- Joins a servo motor to a reducer's gear housing. Heights are from the housing's face.
- Motor: 110 mm square, 95 mm pilot 5 mm high, four M8 screws on a 130 mm circle. Its shaft centres itself in the pinion's bore, so the pilot must not fight it.
- Housing: 46.98 mm bore, with a bearing's outer ring 3 mm below the face that must be kept in; four M6 threads on a 76 mm circle.
- The pinion's 30 mm shaft rises to height 22, through a 30 × 42 × 7 mm seal. Two M5 set screws at height 15, 90° apart, must be reached from outside with the motor fitted.
- No grease may pass the joint.
- Other motors will need their own version.
- 400 a year.

Each make of motor needs its own version, so this is a plain block without tooling: 6061 plate, milled, 110 mm square. Changing the motor's pattern then changes only a program.

A spigot of 46.94 mm centres it in the housing. At 2.9 mm long it stops 0.1 mm short of the bearing and keeps it in. The seal's bore is cut in the same set-up, so the lip runs true to the shaft, and a groove round the spigot takes an O-ring.

The motor's recess is 95.2 mm and 6 mm deep, so the pilot floats while the shaft finds its centre. The M6 heads sink below that recess.

Two holes from the edges, tapped M10, lead to the set screws and are closed by countersunk plugs. Their 22.4 mm heads, centred at height 15, need the plate to be more than 26 mm thick; it is 28 mm.

The part in FreeCAD (millimetres):

```python
"""Motor plate."""

import math
import FreeCAD as App
import Part
from FreeCAD import Vector

EDGE = 0.5
SMALL_EDGE = 0.3
MOUTH = 0.4  # chamfer of tapped and reamed holes
HOUSED = 0.02  # M7 or N7 round a bearing's outer ring
RUNNING = 0.04
DRILL_POINT = 140
PITCH = {4: 0.7, 5: 0.8, 6: 1, 8: 1.25, 10: 1.5}
TAP_DRILL = {4: 3.3, 5: 4.2, 6: 5, 8: 6.8, 10: 8.5}
CLEARANCE = {5: 5.5, 6: 6.6, 10: 10.5}
COUNTERBORE = {5: (9.5, 7), 6: (11, 9), 10: (16.5, 10)}  # diameter, depth
INPUT_BEARING_D = 47
INPUT_BEARING_W = 9
INPUT_SEAL_D, INPUT_SEAL_W = 42, 7  # DIN 3760
CORD, CORD_GROOVE_W, CORD_GROOVE_DEPTH = 2, 2.8, 1.6  # O-rings
INPUT_SEAT_D = INPUT_BEARING_D - HOUSED
GEAR_AT = 72
GEAR_W = 10
PINION_W = 12
PINION_AT = GEAR_AT - (PINION_W - GEAR_W) / 2
INPUT_BEARING_AT = PINION_AT + PINION_W + 1
BEARING_SPACER_T = 1
INPUT_CLIP_AT = INPUT_BEARING_AT + 2 * INPUT_BEARING_W + BEARING_SPACER_T
MOTOR_PLATE_W, MOTOR_PLATE_R = 110, 10
MOTOR_PLATE_T, SPIGOT_L, SPIGOT_GAP = 28, 2.9, 0.1  # a piece of its own, one for each size of motor
SPIGOT_D = INPUT_SEAT_D - RUNNING
MOTOR_PLATE_AT = INPUT_CLIP_AT + SPIGOT_L + SPIGOT_GAP
MOTOR_PILOT_D, PILOT_DEPTH, MOTOR_CIRCLE, MOTOR_SCREW, MOTOR_THREAD = 95, 6, 130, 8, 16
PILOT_D = MOTOR_PILOT_D + 0.2
PLATE_SCREW = 6
PLATE_SCREW_CIRCLE = 76
PLATE_CORD_BORE, COUPLING_ROOM_D = 54, 36
PINION_END_AT = MOTOR_PLATE_AT + MOTOR_PLATE_T - PILOT_DEPTH
SET_SCREW_AT = PINION_END_AT - 7
ACCESS_ANGLES = (0, 90)
ACCESS_PLUG = 10
ACCESS_HEAD_D = 22.4
ACCESS_THREAD = 19


def polar(radius, angle):
    return radius * math.cos(math.radians(angle)), radius * math.sin(math.radians(angle))


def on_circle(diameter, angles):
    return [polar(diameter / 2, angle) for angle in angles]


def evenly(count, first=0):
    return [first + 360 * k / count for k in range(count)]


MOTOR_PLACES = on_circle(MOTOR_CIRCLE, evenly(4, 45))
PLATE_SCREW_PLACES = on_circle(PLATE_SCREW_CIRCLE, evenly(4, 45))


def turned(*corners):
    """A solid turned about z, from corners (diameter, depth)."""
    points = [Vector(diameter / 2, 0, depth) for diameter, depth in corners]
    half_section = Part.Face(Part.makePolygon(points + [points[0]]))
    return half_section.revolve(Vector(0, 0, 0), Vector(0, 0, 1), 360)


def point_length(diameter):
    return diameter / 2 / math.tan(math.radians(DRILL_POINT / 2))


def core_depth(size, thread):
    return thread + 3 * PITCH[size]


def tapped_hole(size, thread, depth=None, mouth=MOUTH):
    """A tapped hole along +z, with its chamfered mouth and the drill's point."""
    core, depth = TAP_DRILL[size], depth or core_depth(size, thread)
    return turned((0, 0), (size + 2 * mouth, 0), (size, mouth), (size, thread), (core, thread),
                  (core, depth), (0, depth + point_length(core)))


def from_rear(places, z):
    return [App.Placement(Vector(x, y, z), App.Rotation(Vector(1, 0, 0), 180)) for x, y in places]


def from_rim(angle, radius, z):
    """A place on the outside, with its z toward the axis."""
    x, y = polar(radius, angle)
    turn = App.Rotation(Vector(0, 0, 1), angle) * App.Rotation(Vector(0, 1, 0), -90)
    return App.Placement(Vector(x, y, z), turn)


head_d, head_depth = COUNTERBORE[PLATE_SCREW]
pilot_floor = MOTOR_PLATE_T - PILOT_DEPTH

plate = Part.makeBox(MOTOR_PLATE_W, MOTOR_PLATE_W, MOTOR_PLATE_T, Vector(-MOTOR_PLATE_W / 2, -MOTOR_PLATE_W / 2, 0))
plate = plate.makeFillet(MOTOR_PLATE_R, [e for e in plate.Edges if e.BoundBox.ZLength > MOTOR_PLATE_T / 2])
plate = plate.makeChamfer(EDGE, [e for e in plate.Edges if e.BoundBox.ZMin > MOTOR_PLATE_T - 0.01])

# Spigot that centres the plate and keeps the input bearings in
spigot = Part.makeCylinder(SPIGOT_D / 2, SPIGOT_L, Vector(0, 0, -SPIGOT_L))
spigot = spigot.makeChamfer(SMALL_EDGE, [e for e in spigot.Edges if e.BoundBox.ZMax < 0.01 - SPIGOT_L])
plate = plate.fuse(spigot).removeSplitter()

# Seal bore, room round the set screws and the motor's pilot
plate = plate.cut(turned(
    (0, -SPIGOT_L), (INPUT_SEAL_D + 2 * EDGE, -SPIGOT_L), (INPUT_SEAL_D, EDGE - SPIGOT_L), (INPUT_SEAL_D, INPUT_SEAL_W),
    (COUPLING_ROOM_D, INPUT_SEAL_W), (COUPLING_ROOM_D, pilot_floor), (PILOT_D, pilot_floor),
    (PILOT_D, MOTOR_PLATE_T - EDGE), (PILOT_D + 2 * EDGE, MOTOR_PLATE_T), (0, MOTOR_PLATE_T)))

middle = PLATE_CORD_BORE + CORD
groove = Part.makeCylinder((middle + CORD_GROOVE_W) / 2, CORD_GROOVE_DEPTH)
groove = groove.cut(Part.makeCylinder((middle - CORD_GROOVE_W) / 2, CORD_GROOVE_DEPTH))
plate = plate.cut(groove)

for x, y in PLATE_SCREW_PLACES:
    plate = plate.cut(Part.makeCylinder(CLEARANCE[PLATE_SCREW] / 2, pilot_floor, Vector(x, y, 0)))
    plate = plate.cut(Part.makeCylinder(head_d / 2, head_depth, Vector(x, y, pilot_floor - head_depth)))

motor_hole = tapped_hole(MOTOR_SCREW, MOTOR_THREAD)
for place in from_rear(MOTOR_PLACES, MOTOR_PLATE_T):
    plate = plate.cut(motor_hole.transformed(place.toMatrix()))

access_hole = tapped_hole(ACCESS_PLUG, ACCESS_THREAD, MOTOR_PLATE_W / 2, (ACCESS_HEAD_D - ACCESS_PLUG) / 2)
for angle in ACCESS_ANGLES:
    place = from_rim(angle, MOTOR_PLATE_W / 2, SET_SCREW_AT - MOTOR_PLATE_AT)
    plate = plate.cut(access_hole.transformed(place.toMatrix()))

result = plate.removeSplitter()
Part.show(result)
```
